In a pallet truck the fork frame rises 120 mm on a parallelogram. The lower side is a crank with 208.8 mm between its axes; we need the link that forms the upper side, one at the left and one at the right, 160 a year.

The link swings 16.7° either way from level, and each end turns on a fixed 20 mm stud. The stud leaves 18.5 mm between its shoulder and its circlip groove, and a 2 mm shim goes on each side. The bushes are flanged, 23 mm outside, and reach 10 mm into the link, with a 1.5 mm flange. Between 30 and 38 mm from the fork end's stud it passes through a notch in a plate, which reaches 45 mm below and above that stud's axis. Uneven loads can put up to 7 kN on one link, along its length. Nobody will grease it.

The forks only stay level if this link matches the crank, so the one size that matters is 208.8 mm between the bores. Both are reamed to 23 mm after laser cutting, with a 0.5 mm lead-in for pressing in the bushes.

The link is a straight plate of 12 mm S355. With the bush's flange and two shims it fills 17.5 of the 18.5 mm on the stud, and the rest is running play. Its ends are 24 mm in radius, which leaves 12.5 mm of steel round each bore and about 8 mm of air in the notch at each end of the swing.

Strength is no issue: 7,000 N / (25 × 12) = 23 MPa beside the bore, and 35 MPa on the 10 mm of bush. The sides run straight from end to end, since waisting would save little weight. It is powder coated with both bores masked, since a coat in them would spoil the bushes' press fit.

The part in FreeCAD (millimetres):

```python
"""Upper link, drawn as it lies in the truck with the forks lowered: y runs toward the fork tips, z up from the floor, and the fork end's stud is at LINK_PIN."""

import FreeCAD as App
import Part
from FreeCAD import Vector

CRANK_PIVOT = Vector(0, -350, 164)
CRANK_PIN = Vector(0, -150, 104)
LINK_PIN = Vector(0, -182, 660)
LINK_PIVOT = LINK_PIN + CRANK_PIVOT - CRANK_PIN
PLATE_T = 12
BUSH_D = 23
X = Vector(1, 0, 0)


def hull(start, end, radius):
    """The outline stretched round two circles of the same radius."""
    along = (end - start).normalize() * radius
    across = X.cross(along)
    edges = [
        Part.LineSegment(start - across, end - across).toShape(),
        Part.Arc(end - across, end + along, end + across).toShape(),
        Part.LineSegment(end + across, start + across).toShape(),
        Part.Arc(start + across, start - along, start - across).toShape(),
    ]
    return Part.Face(Part.Wire(edges))


def bores(shape, d, points, length):
    """Reamed holes that go through a wall along x, with a lead-in of 0.5 at both ends."""
    for p in points:
        shape = shape.cut(Part.makeCylinder(d / 2, length, p, X))
        shape = shape.cut(Part.makeCone(d / 2 + 0.5, d / 2, 0.5, p, X))
        shape = shape.cut(Part.makeCone(d / 2, d / 2 + 0.5, 0.5, p + X * (length - 0.5), X))
    return shape


part = hull(LINK_PIVOT, LINK_PIN, 24).extrude(X * PLATE_T)
part = bores(part, BUSH_D, [LINK_PIVOT, LINK_PIN], PLATE_T)

result = part
Part.show(result)
```
